A robot's base axis must turn 370°, but a fixed end stop would block it at 345.5°. This slider is dragged along by a finger on the turning column until it reaches the end of its track.

Heights are from the track's floor.

- Track: 28 mm wide, 8 mm deep, on a 222 mm radius, with round ends centred 20° each side of the middle.
- Travel needed: at least 12.3° each way.
- Keeper plate over the track, from 8 to 12 mm, with a 21 mm wide slot.
- Buffer sleeve: for a 20 mm pin, 32 mm outside, from 13 to 43 mm.
- The finger pushes on the sleeve between 18 and 43 mm, with up to 13.1 kN along the track.
- Wet, dusty surroundings; 1,500 a year.

The slider needs a foot that can't tip out of the track and a pin for the sleeve. I mill both from one piece of flat bar, so there is no joint at the pin's root.

The root and the foot beside it are the critical places. The push acts about 23 mm above the foot: 13,100 × 23 = 300 N m, and a 20 mm pin then sees about 380 MPa. The push also tips the foot, so that its ends bear on the floor and the keeper, about 77 mm apart, with 13,100 × 26.6 / 77 = 4.5 kN. Beside the pin, 31 mm from the front end, the foot then sees up to 500 MPa in bending and 60 MPa from the thrust, 560 MPa in all. That is too much for mild steel, so I use 42CrMo4, quenched and tempered, which yields at 650 MPa or more in this thickness. In a sharp inner corner between pin and foot a crack could start, so I give that corner a 0.4 mm radius. The keeper's slot has no room for more: it leaves 0.5 mm beside the pin, and the foot's play takes up to 0.06 mm of that. The pin is 44 mm high, 1 mm above the sleeve, with a 0.5 mm chamfer to lead the sleeve on.

The foot is curved like the track and spans 7° each side of the pin, which leaves 20 − 7 = 13° of travel. With its round ends it is about 82 mm long, so it resists tipping under the keeper. It is 27.88 mm wide and 7.76 mm thick, which lets it slide without rattling much. Blackening uses up none of that play, but it keeps rust off only while it is oiled. In these wet surroundings the foot and its track need grease at assembly and at each service.

The model, in CadQuery:

```python
"""Trailing stop. The finger drags it to the end of its track, so that the base axis turns more than once round."""

import math

import cadquery as cq

LEAD_IN = 0.5
STOP_R = 222
STOP_D = 20
STOP_TRACK = 28
STOP_SLOT = 8
STOP_PLAY = 0.12
STOP_HEIGHT = 44
STOP_SHOE = 7
STOP_ROOT = 0.4  # radius where the pin meets the foot; it has to clear the keeper's slot


def stop_track(width, half_angle):
    a = math.radians(half_angle)
    s, c = math.sin(a), math.cos(a)
    outer, inner = STOP_R + width / 2, STOP_R - width / 2
    tip_x = STOP_R * s + width / 2 * c
    tip_y = STOP_R * (c - 1) - width / 2 * s
    return (
        cq.Workplane("XY")
        .moveTo(-outer * s, outer * c - STOP_R)
        .threePointArc((0, width / 2), (outer * s, outer * c - STOP_R))
        .threePointArc((tip_x, tip_y), (inner * s, inner * c - STOP_R))
        .threePointArc((0, -width / 2), (-inner * s, inner * c - STOP_R))
        .threePointArc((-tip_x, tip_y), (-outer * s, outer * c - STOP_R))
        .close()
    )


foot = STOP_SLOT - 2 * STOP_PLAY

stop = (
    stop_track(STOP_TRACK - STOP_PLAY, STOP_SHOE)
    .extrude(foot)
    .faces(">Z")
    .workplane(origin=(0, 0, 0))
    .circle(STOP_D / 2)
    .extrude(STOP_HEIGHT - foot)
    .edges(cq.selectors.NearestToPointSelector((0, 0, foot)))
    .fillet(STOP_ROOT)
    .faces(">Z")
    .edges()
    .chamfer(LEAD_IN)
)

result = stop
```
